Design the piece that reaches over a beam and joins a carriage to its drive belt and end stops. Heights count from the pulley axis, lengths from the carriage's middle, widths from the beam's middle.

- Beam top at +35. Carriage top at +58, and a support may rest across both.
- The carriage is 165 mm long, and its near face stands 26 mm forward. It offers a notch 89 mm long, its floor 47 mm forward, with M5 screws at height 47: one from each end, 36 mm forward, and one from the front, at the middle.
- Two belt anchors rise as 8 mm blades to +53, centred at ±44.5. Each has two M5 threads 17 mm apart at height 47.5 and must shift 4 mm inward and 1 mm outward. Pull: up to 1,645 N each.
- Between them a stop post, 8 mm thick, rises to +52.8, for 6 mm dowels at ±18 and one M5 screw at 0, all at 47.5. One dowel sits in a lengthwise slot in the post, so the other takes all the thrust. It brings 4.5 kN, acting at height 2.
- Covers close both ends, with M3 screws from above at ±67.
- A switch flag takes two M4 threads from above at ±20.

Blades and post slide out lengthwise for service. 240 a year.

Blades and post must leave lengthwise, so one socket, 9 mm wide, runs through the whole 165 mm. The body is milled from 6061-T6 and anodised. It spans +36 to +58, so it clears the beam by 1 mm and ends level with the carriage.

The stop sets the dowels. 4.5 kN acts 45.5 mm below them, which over their 36 mm pitch adds 5.7 kN upright. The worse dowel sees about 7.3 kN. Its 24 mm deep hole crosses the socket, so 15 mm of wall holds it: 7,300 / (15 x 6) = 81 MPa.

The lock screws pass through slots with 5 mm of travel. Their heads sit in pockets that leave 4 mm of wall to clamp the blades against.

A tongue 88.9 mm long fits the carriage's notch and passes the thrust on. Three M5 threads, 14 mm deep, hold it there.

CAD program (build123d, mm):

```python
"""Belt holder. Reaches over the beam and carries the stop post and both belt anchors.

X runs along the beam from the carriage's middle, -Y is forward from the beam's middle, and Z is up from the pulley axis.
"""

import math
from build123d import *

M3, M4, M5, M6 = 3, 4, 5, 6
CORE = {M3: 2.5, M4: 3.3, M5: 4.2, M6: 5}
CLEAR = {M3: 3.4, M4: 4.5, M5: 5.5}
CSK_D = 6.9
RUN_OUT = 2.5
POINT_ANGLE = 140
LEAD_IN, FINE_LEAD = 0.5, 0.3
TOP = 35
POST_DOWELS = (-18, 18)
DOWEL_D, DOWEL_L = 6, 24  # ISO 8735, with a thread to pull them by
DOWEL_SEAT = DOWEL_D - 0.02  # tight in the holder, a push fit in the stop post
CARRIAGE_L = 165
CARRIAGE_TOP = 58
CARRIAGE_END = CARRIAGE_L / 2
DECK = TOP + 1
SEAM, SEAM_GAP, TONGUE_L, TONGUE_END, TONGUE_PLAY = 26, 0.5, 89, 47, 0.1
TIE_Y, TIE_Z = 36, 47
TIE_THREAD = 14
HOLDER_BACK = 12
FLAG_HOLES = (-20, 20)
WIPER_SCREW_AT = 67
LOCK_AT, LOCK_PITCH, LOCK_Z, LOCK_SEAT_W = 44.5, 17, 47.5, 10
TAKE_UP, SLACK = 5, 1  # each anchor's travel, and how far it stands from the slack end
BLADE_T = 8
BLADE_TOP = 53
SOCKET_W, LOCK_SEAT = BLADE_T + 1, 8
X = Vector(1, 0, 0)
Y = Vector(0, 1, 0)
LOCKS = [LOCK_AT - LOCK_PITCH / 2, LOCK_AT + LOCK_PITCH / 2]
LOCK_SLOTS = [s * (x + SLACK - TAKE_UP / 2) for s in (-1, 1) for x in LOCKS]


def facing(normal, points):
    """Places on a face, their Z along its outward normal."""
    return [Plane(point, z_dir=normal).location for point in points]


def window(a0, a1, b0, b1, mode=Mode.SUBTRACT):
    """A rectangle between its edges, in the open sketch."""
    with Locations(((a0 + a1) / 2, (b0 + b1) / 2)):
        Rectangle(abs(a1 - a0), abs(b1 - b0), mode=mode)


def cone_height(d, angle=POINT_ANGLE):
    return d / 2 / math.tan(math.radians(angle / 2))


def turned(outline):
    """A solid of revolution about Z from (radius, z) corners."""
    with BuildPart(mode=Mode.PRIVATE) as solid:
        with BuildSketch(Plane.XZ):
            Polygon(*outline, align=None)
        revolve(axis=Axis.Z)
    return solid.part


def tapped(d, depth):
    """The room of a blind tapped hole: thread, run-out and drill point."""
    r, floor = CORE[d] / 2, -depth - RUN_OUT
    return turned([(0, 0), (0, floor - cone_height(CORE[d])), (r, floor), (r, -depth), (d / 2, -depth), (d / 2, 0)])


def reamed(d, depth, pilot=1):
    """The room of a blind reamed hole, with its lead-in and pilot."""
    r, floor = round(d - 0.2, 1) / 2, -depth - pilot
    return turned([(0, 0), (0, floor - cone_height(2 * r)), (r, floor), (r, -depth), (d / 2, -depth), (d / 2, -FINE_LEAD), (d / 2 + FINE_LEAD, 0)])


tie_hole, dowel_hole = tapped(M5, TIE_THREAD), reamed(DOWEL_SEAT, DOWEL_L)
tongue, back, front = (TONGUE_L - TONGUE_PLAY) / 2, BLADE_T / 2, BLADE_T / 2 - SOCKET_W
with BuildPart() as piece:
    with BuildSketch(Plane.XY.offset(DECK)) as plan:
        window(-CARRIAGE_END, CARRIAGE_END, SEAM_GAP - SEAM, HOLDER_BACK, Mode.ADD)
        window(-tongue, tongue, -TONGUE_END, 0, Mode.ADD)
        chamfer(plan.vertices().group_by(Axis.Y)[0], LEAD_IN)
    extrude(amount=CARRIAGE_TOP - DECK)
    # One socket from end to end, so that post and blades slide out of it
    with BuildSketch(Plane.YZ):
        Polygon((front - LEAD_IN, DECK), (back + LEAD_IN, DECK), (back, DECK + LEAD_IN), (back, BLADE_TOP),
                (front, BLADE_TOP), (front, DECK + LEAD_IN), align=None)
    extrude(amount=CARRIAGE_END, both=True, mode=Mode.SUBTRACT)
    # Slots of the lock screws; the stop post's screw and dowels lie between them
    for d, floor in ((CLEAR[M5], 0), (LOCK_SEAT_W, LOCK_SEAT)):
        with BuildSketch(Plane.XZ.offset(-HOLDER_BACK)):
            with Locations([(x, LOCK_Z) for x in LOCK_SLOTS]):
                SlotCenterToCenter(TAKE_UP, d)
            with Locations((0, LOCK_Z)):
                Circle(d / 2)
        extrude(amount=HOLDER_BACK - floor, mode=Mode.SUBTRACT)
    with Locations(facing(Y, [(x, HOLDER_BACK, LOCK_Z) for x in POST_DOWELS])):
        add(dowel_hole, mode=Mode.SUBTRACT)
    for s in (-1, 1):
        with Locations((s * WIPER_SCREW_AT, 0, CARRIAGE_TOP)):
            CounterSinkHole(CLEAR[M3] / 2, CSK_D / 2, CARRIAGE_TOP - DECK, 90)
        with Locations(facing(s * X, [(s * tongue, -TIE_Y, TIE_Z)])):
            add(tie_hole, mode=Mode.SUBTRACT)
    with Locations(facing(-Y, [(0, -TONGUE_END, TIE_Z)])):
        add(tie_hole, mode=Mode.SUBTRACT)
    with Locations([(x, 0, CARRIAGE_TOP) for x in FLAG_HOLES]):
        Hole(M4 / 2)

result = piece.part
```
